Design the rod that passes a push from an indexer's hand lever to a pinion, which then withdraws the locking pin. All stations run rearward from the body's front face.

- Bore: 8 mm, straight through the body from 0 to 54.5. The index plate turns at 55.
- Pinion: module 1, 18 teeth, 20 degrees, 10 mm wide; axis at 38.5 and 12 mm to the side of the rod's axis.
- Lever: a hardened 6 mm button, waiting 6.1 in front of the face, comes 5.4 rearward. It then slides off the rod's end sideways, under load, and the rod springs back.
- A turning ear sweeps past 6.8 in front of the face.
- Force: about 30 N in use; 700 N if the locking pin is stuck and the lever is forced.
- Oiled; 1,000 needed a year.

The button scrapes across the rod's end at every index, so the surface has to be hard: 16MnCr5, turned, case-hardened 0.4 mm deep and ground. At 7.96 mm the rod has 0.04 clearance in its bore.

Its length follows from both ends of the travel. At rest the nose stands 5.8 mm out of the body, which leaves 0.3 to the button and 1.0 to the passing ear. The rear end lies at 48.7. Even pushed in by 5.8 it is only flush with the end of the bore, 0.5 short of the turning plate.

The rack is five gaps of module 1 across one side, with centres from 29.1 to 41.6. They lie mostly ahead of the pinion's axis, because the rod moves rearward and the teeth must stay in mesh to the end. The gaps leave 5.7 mm of the rod's thickness. Both ends are bevelled.

The part in build123d (millimetres):

```python
"""Release rod."""

from math import pi, radians, tan
from build123d import *

PLAY = 0.04
RECESS_FLOOR = 54.5
PIN_STROKE = 5.8
ROD_D, ROD_NOSE = 8, -5.8
MODULE = 1
BACKLASH = 0.1
PINION_AT = 38.5
ROD_GAPS = range(-3, 2)


def outline(*corners):
    """A face through the corners (x, y), or (x, y, radius) where one is rounded."""
    with BuildSketch() as sketch:
        Polygon(*[c[:2] for c in corners], align=None)
        for x, y, radius in (c for c in corners if len(c) == 3):
            fillet(sketch.vertices().sort_by_distance((x, y, 0))[0], radius)
    return sketch.face()


def section(*corners):
    """The half section of a turned piece, from (diameter, station) corners."""
    return Plane.XZ * outline(*[(c[0] / 2, *c[1:]) for c in corners])


def rack_gaps(d, side, gaps):
    """Tooth gaps across a round rod, on its +x or -x side."""
    pitch_line, slope, half = d / 2 - MODULE, tan(radians(20)), (pi * MODULE + BACKLASH) / 4 + BACKLASH / 4
    corners = [(side * (pitch_line + h), s * (half + h * slope)) for h, s in ((-1.25 * MODULE, -1), (1.2 * MODULE, -1), (1.2 * MODULE, 1), (-1.25 * MODULE, 1))]
    return [Plane.XZ * Pos(0, PINION_AT + k * pi * MODULE) * outline(*corners) for k in gaps]


def release_rod_profile():
    d, end = ROD_D - PLAY, RECESS_FLOOR - PIN_STROKE
    return [(0, ROD_NOSE), (d - 2, ROD_NOSE), (d, ROD_NOSE + 1), (d, end - 0.5), (d - 1, end), (0, end)]


with BuildPart() as rod:
    revolve(section(*release_rod_profile()), Axis.Z)
    extrude(rack_gaps(ROD_D, 1, ROD_GAPS), ROD_D, both=True, mode=Mode.SUBTRACT)

result = rod.part
```
